An endless band carries and drives one side of an indoor robot weighing up to 450 g. Measured from the band's middle plane, midway between two fixed axles, the sprockets sit at ±48 mm, 26.5 mm above the floor; each has a guide disc 1.4 mm wide and 22.9 mm in radius on that plane, and on either side, out to 7.2 mm, twelve teeth of 22.8 mm tip and 19.6 mm root radius, about 6.7 mm wide at the root and rounded with a 2.5 mm radius at the tip, with the two rows staggered by 15°. One sprocket drives with up to 0.045 N m in use and 0.16 N m if the band is held, nothing adjusts the axles, and damp may swell the teeth's pitch by about 1%. The robot's frame ends 10.3 mm inboard, the band goes on by hand, and 4,000 are needed a year.

With no adjuster, the band must supply its own tension, so it is natural rubber of 65 Shore A, moulded for 94 mm centres and stretched about 1.3%. Each run then pulls some 2.1 N, and the slack side stays taut to about 0.10 N m, just over twice the working torque. A held band will still go slack on one run.

Around the sprockets the neutral line is 343 mm long. Divided by the teeth's 12.6 mm pitch, that gives 27 lugs a row at 12.7 mm, slightly long so that swollen teeth still mesh. Lugs 2.4 mm high clear the tooth roots by 0.8 mm. They start 1 mm from the middle, 0.3 mm clear of the disc on each side.

The axle height fixes the thickness at 3.7 mm. Pockets 1.6 mm deep between 84 cross ribs leave a 2.1 mm base that bends easily, and 0.8 mm rails close the edges. The band is compression moulded, with outer segments that draw off the tread; on the curves its soft ribs bend out of their way.

The model, in CadQuery:

```python
"""Track. Endless rubber band: a ladder tread outside, two rows of drive lugs inside.

The origin is on the middle plane, midway between the axles and at their height, so the floor is at z = -AXLE_Z; x runs from axle to axle.
"""

import math

import cadquery as cq

LEFT, RIGHT = -1, 1
SIDES = (LEFT, RIGHT)
TEETH = 12
TRACK_W, TRACK_T = 15.5, 3.7
TRACK_SPAN, TRACK_R = 94, 22.8  # as moulded, and so drawn into the teeth
AXLE_Z = TRACK_R + TRACK_T
LUGS, LUG_ANGLE, LUG_PHASE = 27, 360 / TEETH, 10  # stretched on, the lugs have the pitch of the teeth, also when these swell
LUG_PITCH = 2 * TRACK_SPAN / (LUGS - TEETH)
LUG_H, LUG_BASE, LUG_TOP, LUG_W, LUG_IN = 2.4, 4.2, 2.8, 5.4, 1
RIBS, RIB_W, RIB_H, RIB_FLANK, RAIL_W = 84, 0.9, 1.6, 0.2, 0.8


def pos(x, y):
    return cq.Location((x, y, 0))


def turn(angle):
    return cq.Location((0, 0, 0), (0, 0, 1), angle)


def on_track(lugs):
    """The place on the track's inner face so many lug pitches from the bottom of the sprocket at +x; y points outward."""
    end, run = divmod(lugs % LUGS, LUGS / 2)
    turned, straight = min(run, TEETH / 2) * LUG_ANGLE, max(run - TEETH / 2, 0) * LUG_PITCH
    return turn(180 * end) * pos(TRACK_SPAN / 2 - straight, 0) * turn(turned - 180) * pos(0, TRACK_R)


def lug_places(side):
    """The two rows of lugs are staggered by half a pitch."""
    return [on_track(k + LUG_PHASE / LUG_ANGLE + (side + 1) / 4) for k in range(LUGS)]


def placed(place, points):
    """The points of an outline, moved to a place on the track."""
    return [(place * pos(x, y)).toTuple()[0] for x, y in points]


LUG_OUTLINE = [(-LUG_TOP / 2, -LUG_H), (LUG_TOP / 2, -LUG_H), (LUG_BASE / 2, 0), (LUG_BASE / 2, 1), (-LUG_BASE / 2, 1), (-LUG_BASE / 2, 0)]

track = (
    cq.Workplane("XZ")
    .slot2D(TRACK_SPAN + 2 * AXLE_Z, 2 * AXLE_Z)
    .slot2D(TRACK_SPAN + 2 * TRACK_R, 2 * TRACK_R)
    .extrude(TRACK_W / 2, both=True)
)

gaps = cq.Workplane("XZ")
for k in range(RIBS):
    # The tread opens out where it bends round a sprocket
    behind, ahead = (placed(on_track((k + j) * LUGS / RIBS), [(0, TRACK_T)])[0] for j in (0, 1))
    half = (math.dist(ahead, behind) - RIB_W) / 2
    gap = [(RIB_FLANK - half, -RIB_H), (half - RIB_FLANK, -RIB_H), (half + RIB_FLANK, RIB_H), (-half - RIB_FLANK, RIB_H)]
    gaps = gaps.polyline(placed(on_track((k + 0.5) * LUGS / RIBS) * pos(0, TRACK_T), gap)).close()
track = track.cut(gaps.extrude(TRACK_W / 2 - RAIL_W, both=True))

for side in SIDES:
    lugs = cq.Workplane("XZ", origin=(0, side * LUG_IN, 0))
    for place in lug_places(side):
        lugs = lugs.polyline(placed(place, LUG_OUTLINE)).close()
    track = track.union(lugs.extrude(-side * LUG_W))

result = track
```
